Carry one wheel's 10 mm shaft on the side of a watertight robot hull, in mud and water, through landings of 2.0 kN at 31 mm from the hull's face. With that face as datum, outward positive, in mm: the hull has a 33 mm bore and M3 threads on a 20 mm radius at 90, 120, 240 and 270°; a clutch 25 across turns inside from −5.5 to −2.9 and its nut, 21 across, to 3.2; the shaft's washers bear at 6.5 and 34.3; two needle bearings, 14 x 10, with their middles at 11.8 and 25.7, and a 14 x 3 lip seal share the shaft; and the wheel's drum, which drops up to 25 in a landing, begins at 4. The yearly need is 800.

Bearings, seal and spigot must share one axis, so the housing is turned from 6061-T6 with all those seats in one chucking, then drilled and anodised.

A 32.95 mm spigot with an O-ring fits the hull's bore. Inside, the bore steps from 27 mm for the clutch to 22 mm for the nut, then to 13.97 mm, a press fit for the bearings. Bearings and seal follow each other in this one straight bore.

The drum sinks toward the tube, so the tube is slim: 26 mm at its root, tapering to 19. Where the taper ends, 15 mm out, the outer bearing's 2.76 kN acts 10.7 mm further on. That is 29.5 N m on 477 mm³, or 62 MPa, against a yield of about 276.

The flange is 3 mm thick and ends 1 mm short of the drum. Its screws are countersunk, so the drum passes over them when it drops. Both ends of the bearing bore are faced for the thrust washers.

The model, in CadQuery:

```python
"""Axle housing. Its origin lies on the hull's face, with z outward; the places along the axis below count from the robot's middle, 71 mm further in."""

import math
import cadquery as cq

CLEAR = {2: 2.4, 2.5: 2.7, 3: 3.4}  # clearance holes by thread size; the flange's screws are M3
CORD_GROOVE = 2
CORD_ROOM = 1.2
LEAD_IN = 0.4
HALF_WIDTH = 71
WHEEL_BEARING_OD = 14  # nominal outside diameter
HUB_IN = 106.5
COLLAR_END = 76.5
THRUST_T = 1
END_PLAY = 0.2
HOUSING_FACE, HOUSING_END = COLLAR_END + THRUST_T, HUB_IN - THRUST_T - END_PLAY
AXLE_BORE = 33
AXLE_FLANGE_D, AXLE_FLANGE_END, HOUSING_IN, CHAMBER_D, CHAMBER_END, NUT_ROOM, AXLE_RING_AT = 48, 74, 66, 27, 70, 22, 68.3
TUBE_D, TUBE_ROOT_D, TUBE_ROOT_END, TUBE_FROM = 19, 26, 79, 86
FLANGE_SCREWS = [(20 * math.cos(math.radians(a)), 20 * math.sin(math.radians(a))) for a in (90, 120, 240, 270)]  # their -x is toward the hull's end
COUNTERSINK = 6.72  # ISO 10642 M3: the flange's screws lie flush, and the drum's mouth passes over them in a landing
CUP_PRESS = 0.03  # of a needle bearing's drawn cup in its reamed aluminium seat


def section(points, datum=0):
    """The half section of a round piece from (radius, place); datum is the place of its origin."""
    return cq.Workplane("XZ").polyline([(r, z - datum) for r, z in points]).close()


SPIGOT_R = AXLE_BORE / 2 - 0.025
HOUSING_SPIGOT = [(SPIGOT_R - LEAD_IN, HOUSING_IN), (SPIGOT_R, HOUSING_IN + LEAD_IN), (SPIGOT_R, HALF_WIDTH), (AXLE_FLANGE_D / 2, HALF_WIDTH)]
HOUSING_TUBE = [(TUBE_D / 2 - LEAD_IN, HOUSING_END), (TUBE_D / 2, HOUSING_END - LEAD_IN), (TUBE_D / 2, TUBE_FROM), (TUBE_ROOT_D / 2, TUBE_ROOT_END),
                (TUBE_ROOT_D / 2, AXLE_FLANGE_END + 2.5), (TUBE_ROOT_D / 2 + 2.5, AXLE_FLANGE_END), (AXLE_FLANGE_D / 2 - LEAD_IN, AXLE_FLANGE_END), (AXLE_FLANGE_D / 2, AXLE_FLANGE_END - LEAD_IN)]
BEARING_SEAT = WHEEL_BEARING_OD - CUP_PRESS
HOUSING_BORE = [(CHAMBER_D / 2, HOUSING_IN), (CHAMBER_D / 2, CHAMBER_END), (NUT_ROOM / 2, CHAMBER_END), (NUT_ROOM / 2, HOUSING_FACE), (BEARING_SEAT / 2 + LEAD_IN, HOUSING_FACE),
                (BEARING_SEAT / 2, HOUSING_FACE + LEAD_IN), (BEARING_SEAT / 2, HOUSING_END - LEAD_IN), (BEARING_SEAT / 2 + LEAD_IN, HOUSING_END)]


def groove(r0, r1, z0, width, datum=0):
    return section([(r0, z0), (r1, z0), (r1, z0 + width), (r0, z0 + width)], datum)


housing = section(HOUSING_SPIGOT + HOUSING_TUBE[::-1] + HOUSING_BORE[::-1], HALF_WIDTH).revolve(360, (0, 0, 0), (0, 1, 0))
housing = housing.cut(
    groove(AXLE_BORE / 2 - CORD_ROOM, AXLE_BORE / 2, AXLE_RING_AT - CORD_GROOVE / 2, CORD_GROOVE, HALF_WIDTH).revolve(360, (0, 0, 0), (0, 1, 0))
)
housing = (
    housing.copyWorkplane(cq.Workplane("XY", origin=(0, 0, AXLE_FLANGE_END - HALF_WIDTH)))
    .pushPoints(FLANGE_SCREWS)
    .cskHole(CLEAR[3], COUNTERSINK, 90, AXLE_FLANGE_END - HALF_WIDTH)
)

result = housing
```
